- Job: a soft sill in the side gate of a fibre splicer's wind guard. The fibre leaves over it, and it fills the gap below.
- Datum: the straight fibre line. The deck's top face is 1 mm below it.
- The gate's two posts stand 4 mm apart and are 3 mm long along the fibre. The deck between them can be sunk to 3.2 mm below the line.
- A bare or coated fibre must pass straight, without being lifted.
- A 3 mm cord must pass too. It comes to rest on the deck on both sides of the sill, which has to give way that far.
- Outdoors, -10 to 50 °C, dust and drizzle. Loads are only the cord's own push.
- 6,000 a year.

The pad has to stay just clear of a thin fibre and yet give way to a thick cord. Foam does both. I make it 2.5 mm thick: standing on a floor 3.1 mm below the line, its top is 0.6 mm below the line. A coated fibre, 0.25 mm thick, reaches 0.125 mm below the line, so it passes 0.475 mm clear, even where the foam sheet runs a little thick. A 3 mm pad on the same floor would clear bare glass, 0.125 mm thick, by 0.04 mm, but would lift a coated fibre by 0.025 mm. A 3 mm cord resting on the deck presses 0.4 mm into the pad, under a fifth of its thickness, which soft foam can take.

In plan it is 3 mm along the fibre, as long as the posts, and 3.4 mm across, so it slips between posts 4 mm apart with 0.3 mm to spare on each side. The corners are rounded by 0.4 mm. It is flat and of one thickness, so a steel-rule die cuts it from sheet.

CAD program (CadQuery, mm):

```python
"""Gate pad. x runs along the fibre; z = 0 is the pad's underside, 3.1 mm below the fibre line."""

import cadquery as cq

GATE_PAD = (3, 3.4, 2.5)  # its top stays 0.6 below the fibre line, clear of a coated fibre


def make_sheet(wide, high, thick, r=0.6):
    return (
        cq.Workplane("XY")
        .box(wide, high, thick, centered=(True, True, False))
        .edges("|Z")
        .fillet(r)
    )


result = make_sheet(*GATE_PAD, 0.4)
```
